Design the lid over the battery bay of a survey drone. It is opened by hand at every battery change.

Datum: wing root leading edge on the centre line; x left, y aft, z up, in mm.

- Opening: half width 37 at y -230, 59 at y -130, 63.5 at y -27.5; corner radius 18.
- Outside: flush with the curved deck, whose crest is at z -11.7, 0.2 and 1.5 at y -230, -113 and -27.5.
- Seat: a foam gasket, 1.4 thick when squeezed, on a lip at z -11.8 at y -113, falling 4.2° forward.
- Left: at y -113 the lip is 1.2 thick, with its edge at x 56. A wall under the lip leaves 3.5 free behind that edge.
- Right: a sprung 4 mm bolt at y -113, z -19 reaches x -48.6 shut and -55.1 drawn.
- A spring pushes up with 2.3 N at x -49, y -130; its top is at z -11 when the lid is shut.
- Below: battery top at z -16, with two straps over it to z -14.8; its lead rises to z -8 within 8 of the centre line, runs forward from y -127 and turns down at y -186.

Gasket 7 N and air suction 4 N also lift it. Rain and sun. 50 a year.

About 13 N pushes the lid up, and it can be held only at mid-length: by the lip on the left and the bolt on the right. Both ends must stay down by stiffness.

I print it in PA12, and paint it white because bare PA12 grows brittle in the sun. The curved skin, ribs, tongue and bolt lug then come in one piece, with no tool for 50 a year.

- The skin is 1.2 mm thick, with a 1.6 mm rim that presses on the gasket. A 0.4 mm gap runs all round.
- A 3.2 mm cross rib joins the two holds. Four long ribs, 1.6 mm wide, carry that stiffness to the ends. They reach 11.5 mm below the outside but stop at z -13.2, 2.8 mm above the battery and 1.6 mm above its straps, so they get shallower toward the nose.
- The ribs are 22 mm apart, so the battery lead lies in the 20.4 mm between the middle two.
- A tongue 20 mm wide hooks 3 mm under the left lip.
- The right lug is 3.5 mm thick with a 4.2 mm hole. The drawn bolt clears it by 1.6 mm.

The part in CadQuery (millimetres):

```python
"""Front hatch."""

import math
import cadquery as cq

PRINT_WALL = 1.2
ROOT_X = 86
POD_ROWS = ((-310, 28, -29.5, 2, 6, -75, 8), (-248, 56.5, -13.5, 4.5, 6, -100, 11), (-186, 78.5, 0, 5, 6, -133, 13),
            (-124, 85.5, 1.5, 4.5, 7, -134.5, 12), (-62, 82, 1.5, 4, 6, -133, 12), (0, ROOT_X, 1.5, 2.5, 5, -133, 12))
FRONT_HATCH = ((37, -230), (59, -130), (63.5, -27.5))  # one side: corner, middle, corner
HATCH_CORNER = 18
HATCH_GAP = 0.4
HATCH_LIP = 5
GASKET_FITTED = 1.4
HATCH_RIB, HATCH_RIB_DEPTH, HATCH_RIB_PITCH = 1.6, 11.5, 22
FRONT_SEAT_Z = -3.5
FRONT_SEAT_SLOPE = 4.2
FRONT_BOLTS = ((-81.1, -113, -19),)
BOLT_D = 4
BOLT_SLEEVE = (8, 26)
BOLT_LUG = 3.5
BOLT_LUG_GAP = 1.6
TONGUE_AT, TONGUE_SKEW, TONGUE_HALF, TONGUE_REACH = (56, -113), 6, 10, 3  # it hooks under the front hatch's left lip
FRONT_LIFTERS = ((-49, -130),)
LIFTER_D = 5
LIFTER_FOOT = -8
LIFTER_FITTED = 10
PLY = 3
FLOOR_Z = -115  # underside of the plywood tray that the battery stands on
BATTERY = (78, 152, 96)
BATTERY_TOP = FLOOR_Z + PLY + BATTERY[2]


def block(x0, x1, y0, y1, z0, z1, place=cq.Location()):
    box = cq.Solid.makeBox(x1 - x0, y1 - y0, z1 - z0, cq.Vector(x0, y0, z0))
    return cq.Workplane(obj=box.moved(place))


def leaning(rows):
    """Each control row, with how much thicker than its wall the pod is there, measured along each size."""
    for k, row in enumerate(rows):
        a, b = rows[max(k - 1, 0)], rows[min(k + 1, len(rows) - 1)]
        yield row, [math.hypot(1, (q - p) / (b[0] - a[0])) for p, q in zip(a, b)]


def deck_section(y, wall):
    """The deck's half width, its height and its fall to the side, across y, inside a wall of that thickness."""
    controls = []
    for (_, half, high, crown, edge, *_), lean in leaning(POD_ROWS):
        half, high, edge = half - wall * lean[1], high - wall * lean[2], edge - wall
        deck = half - edge
        controls.append((deck, high, crown * deck / (deck + 2 * edge)))
    t, last = 1 - y / POD_ROWS[0][0], len(controls) - 1
    shares = [math.comb(last, k) * t ** k * (1 - t) ** (last - k) for k in range(last + 1)]
    return [sum(size * share for size, share in zip(sizes, shares)) for sizes in zip(*controls)]


def hull(wall=0.0):
    """The pod under its deck, around the front hatch; the deck is a parabola across each y."""
    points = []
    for y in range(-245, -10, 5):
        deck, high, rise = deck_section(y, wall)
        points.append([cq.Vector(x, y, high - rise * (x / deck) ** 2) for x in range(0, 71, 5)])
    face = cq.Face.makeSplineApprox(points, tol=1e-3, minDeg=3, maxDeg=8)
    half = cq.Solid.extrudeLinear(face, cq.Vector(0, 0, -100))
    return cq.Workplane(obj=half).mirror("YZ", union=True)


def hatch_prism(side, grow):
    (x0, y0), (x1, y1), (x2, y2) = side
    outline = (
        cq.Workplane("XY", origin=(0, 0, -60))
        .moveTo(-x0, y0)
        .lineTo(x0, y0)
        .threePointArc((x1, y1), (x2, y2))
        .lineTo(-x2, y2)
        .threePointArc((-x1, y1), (-x0, y0))
        .wire()
        .val()
    )
    outline = outline.fillet2D(HATCH_CORNER, outline.Vertices())
    return (
        cq.Workplane("XY", origin=(0, 0, -60))
        .newObject(outline.offset2D(grow, "arc"))
        .toPending()
        .extrude(120)
    )


FRONT_SEAT = cq.Location(cq.Vector(0, 0, FRONT_SEAT_Z), cq.Vector(1, 0, 0), FRONT_SEAT_SLOPE)
# at the lip's edge, x under the lip
TONGUE = FRONT_SEAT * cq.Location(cq.Vector(*TONGUE_AT, 0), cq.Vector(0, 0, 1), -TONGUE_SKEW)

outer, inner = hull(), hull(PRINT_WALL)
lug_face = BOLT_SLEEVE[1] + BOLT_LUG_GAP
floor = BATTERY_TOP + 2.8  # how low the ribs may hang

# A cross rib runs between the hatch's two holds, and the long ribs reach out from that
ribs = (
    cq.Workplane("XY", origin=(0, 0, -60))
    .rarray(HATCH_RIB_PITCH, 1, 4, 1)
    .rect(HATCH_RIB, 800)
    .extrude(120)
    .union(block(-100, 100, FRONT_BOLTS[0][1] - HATCH_RIB, FRONT_BOLTS[0][1] + HATCH_RIB, -60, 60))
    .intersect(hatch_prism(FRONT_HATCH, -HATCH_LIP - 2))
    .intersect(outer.translate((0, 0, -0.5)))
    .cut(outer.translate((0, 0, -HATCH_RIB_DEPTH)))
    .cut(block(-100, 100, -400, 400, -100, floor))
)

# the tongue, lugs for the bolts and pads for the springs
under_lip = -PRINT_WALL - 0.25
fittings = block(-3.6, -0.6, -TONGUE_HALF, TONGUE_HALF, under_lip - 2, 20, TONGUE).union(
    block(-3.6, TONGUE_REACH, -TONGUE_HALF, TONGUE_HALF, under_lip - 2, under_lip, TONGUE)
)
for x, y, z in FRONT_BOLTS:
    fittings = fittings.union(
        block(x + lug_face, x + lug_face + BOLT_LUG, y - 5, y + 5, z - BOLT_D, 40)
    )
for x, y in FRONT_LIFTERS:
    foot = LIFTER_FOOT + LIFTER_FITTED
    pad = cq.Solid.makeCylinder((LIFTER_D + 3) / 2, 50 - foot, cq.Vector(x, y, foot))
    fittings = fittings.union(cq.Workplane(obj=pad.moved(FRONT_SEAT)))
fittings = fittings.intersect(outer.translate((0, 0, -0.7)))

lid = (
    hatch_prism(FRONT_HATCH, -HATCH_GAP)
    .intersect(block(-150, 150, -400, 400, GASKET_FITTED, 80, FRONT_SEAT))
    .intersect(outer)
    .cut(hatch_prism(FRONT_HATCH, -HATCH_GAP - 1.6).intersect(inner))
    .union(ribs)
    .union(fittings)
)
for at in FRONT_BOLTS:
    # z points out of the pod, and x aft
    lid = lid.cut(
        cq.Workplane(cq.Plane(at, (0, 1, 0), (-1, 0, 0)))
        .workplane(offset=-lug_face - BOLT_LUG - 4)
        .circle((BOLT_D + 0.2) / 2)
        .extrude(BOLT_LUG + 5)
    )

result = lid
```
